- Round wall at the inner edge of a ring-shaped slurry basin; it keeps abrasive oil off the bearings in the middle.
- Datum: the point where the underside of the basin's floor crosses the spindle's axis. The floor is 2 mm stainless sheet, slopes 4° and has a 349.2 mm hole.
- Inside the wall a hub of 332 mm diameter turns.
- Outside it hangs a turning skirt of 360 mm inside diameter. The skirt's lower edge moves between +23 and +48 mm as its bowl sinks and rises.
- The bowl's underside comes down to +59 mm over the wall.
- With the drain choked, the basin must hold 12 litres between this wall and an outer wall of 728 mm inside diameter.
- The joint to the floor must be tight all round.
- Yearly need: 60.

A gap of 14 mm lies between the turning hub and the turning skirt. A wall 2 mm thick, 344 mm inside and 348 mm outside, stands in its middle with 6 mm free on each side. A strip of 304 sheet is cut, rolled and welded; it matches the floor for welding and does not rust in slurry.

The height follows from three limits. The top is at +55 mm, 4 mm under the bowl at its lowest. With the bowl at its highest, the skirt still overlaps the wall by 7 mm, so drips land outside. And the basin holds 0.321 m² x 53 mm = 17 litres before it spills inward, against the 12 required.

The lower edge is at -17 mm. At this radius the sloping floor drops to -12 mm, so the wall passes through it everywhere and can be welded all round. That makes it 72 mm high, with both edges square.

The model, in FreeCAD:

```python
"""Basin inner wall. z = 0 is its lower edge, 17 mm under the datum."""

import FreeCAD as App
import Part
from FreeCAD import Vector

BASIN_INNER_R = 172
BASIN_T = 2
BASIN_INNER_H = 72


def make_ring(bore, outside, height):
    """A plain ring that stands on z = 0; bore and outside are diameters."""
    return Part.makeCylinder(outside / 2, height).cut(Part.makeCylinder(bore / 2, height))


result = make_ring(2 * BASIN_INNER_R, 2 * (BASIN_INNER_R + BASIN_T), BASIN_INNER_H)
Part.show(result)
```
